Inside a robot joint, the open end of the motor's sleeve (90 mm outside, 76.15 mm bore) needs an end piece that holds the rotor's rear ball bearing, 37 mm outside and 7 mm wide, against gear thrust both ways, and true enough for a motor air gap of 0.5 mm. The sleeve has M3 threads on an 83 mm circle at 0, 120 and 240°; on the far side sits a 1.5 N m brake, 70 mm across, with screws on a 60 mm circle at the same angles, and three M3 spacers for circuit boards stand on the 83 mm circle at 60, 180 and 300°. These spacers also carry the earth from the boards into the joint's metal. A 3.5 mm motor lead, already fitted with its plug, has to get past at 160°, the stator's windings end 6 mm inside the sleeve, and 600 are needed a year.

Concentricity decides how it is made. A 76.11 mm spigot centres the plate in the sleeve, and a 37.02 mm seat centres the bearing. Both are turned in one chucking from 6061-T6, so the rotor's 0.5 mm gap loses almost nothing to this part.

The seat is 7 mm deep, as wide as the bearing. A lip of 33 mm bore stops the bearing on the motor side. The brake, bolted flat over the seat, stops it on the other, which saves a retaining ring.

The spigot is 3 mm long and leaves 3 mm above the windings for their leads. Braking at 1.5 N m loads each of the brake's three M3 screws with only 1.5 / 0.030 / 3 = 17 N.

For the motor lead, a 7 mm wide slot is milled in from the rim. A closed hole would have to pass the plug; an open slot lets the lead be laid in sideways. The plate stays bare. Anodising would insulate the spacers' threads and the face on the sleeve, through which the joint is earthed, and inside the closed joint 6061 needs no coat.

CAD program (FreeCAD, mm):

```python
"""Large bearing plate. The sleeve ends at z = 6, and the brake sits on z = 13."""

import math
import FreeCAD as App
import Part
from FreeCAD import Vector

PILOT_PLAY = 0.04
BEARING_FLOAT = 0.02
PLATE_SCREW_ANGLES = (0, 120, 240)
SPACER_ANGLES = (60, 180, 300)
BEARING_PLATE_T, PLATE_SPIGOT = 7, 3
STATOR_BOND = 0.15
MOTOR_LEAD_ANGLE = 160
LEAD_NOTCH_R = 3.5
LEAD_ROOM = 3

front_bearing = -36
sleeve_d = 90
bearing, stator = (25, 37, 7), (76, 43, 27)
brake_d, brake_circle = 70, 60

stator_z = front_bearing + bearing[2] + 2
sleeve_end = stator_z + stator[2] + LEAD_ROOM + PLATE_SPIGOT
brake_z = sleeve_end + BEARING_PLATE_T
rear_bearing = brake_z - bearing[2]
spacer_r = (sleeve_d + stator[0]) / 4
plate_spigot_d = stator[0] + STATOR_BOND - PILOT_PLAY

CLEARANCE = {3: 3.4}
Z = Vector(0, 0, 1)


def drill(places, d, depth):
    """Cutters for through holes that go down from those places."""
    return [Part.makeCylinder(d / 2, depth + 1.5, p + Z, -Z) for p in places]


def circle(r, z, angles):
    """Places on a bolt circle."""
    return [Vector(r * math.cos(math.radians(a)), r * math.sin(math.radians(a)), z) for a in angles]


def bearing_plate_profile():
    """The brake shuts the rear bearing in its seat, so that it takes the gear's thrust both ways."""
    seat, spigot, tip = (bearing[1] + BEARING_FLOAT) / 2, plate_spigot_d / 2, sleeve_end - PLATE_SPIGOT
    rim = sleeve_d / 2
    points = [(seat - 2, tip), (spigot - 0.5, tip), (spigot, tip + 0.5), (spigot, sleeve_end),
              (rim, sleeve_end), (rim, brake_z - 0.3), (rim - 0.3, brake_z),
              (seat + 0.5, brake_z), (seat, brake_z - 0.5), (seat, rear_bearing), (seat - 2, rear_bearing)]
    corners = [Vector(r, 0, z) for r, z in points]
    return Part.Face(Part.makePolygon(corners + corners[:1]))


def motor_lead_slot():
    """Open to the rim: the motor's lead is laid in with its plug on, and lies within the plate's 90 mm."""
    floor, out = (stator[0] + brake_d) / 4 - 2.5, sleeve_d / 2 + 5
    slot = Part.makeBox(out - floor, 2 * LEAD_NOTCH_R, BEARING_PLATE_T + PLATE_SPIGOT + 2,
                        Vector(floor, -LEAD_NOTCH_R, sleeve_end - PLATE_SPIGOT - 1))
    corners = [e for e in slot.Edges if e.BoundBox.XMax < floor + 0.01 and e.BoundBox.ZLength > 1 and e.BoundBox.YLength < 0.01]
    slot = slot.makeFillet(2.5, corners)
    return slot.rotated(Vector(0, 0, 0), Z, MOTOR_LEAD_ANGLE)


def bearing_plate_holes():
    # tapped holes have the thread's outer diameter
    return (drill(circle(spacer_r, brake_z, PLATE_SCREW_ANGLES), CLEARANCE[3], BEARING_PLATE_T)
            + drill(circle(spacer_r, brake_z, SPACER_ANGLES), 3, BEARING_PLATE_T)
            + drill(circle(brake_circle / 2, brake_z, PLATE_SCREW_ANGLES), 3, BEARING_PLATE_T + PLATE_SPIGOT))


part = bearing_plate_profile().revolve(Vector(0, 0, 0), Z, 360)
part = part.cut(motor_lead_slot())
part = part.cut(bearing_plate_holes())

result = part.removeSplitter()
Part.show(result)
```
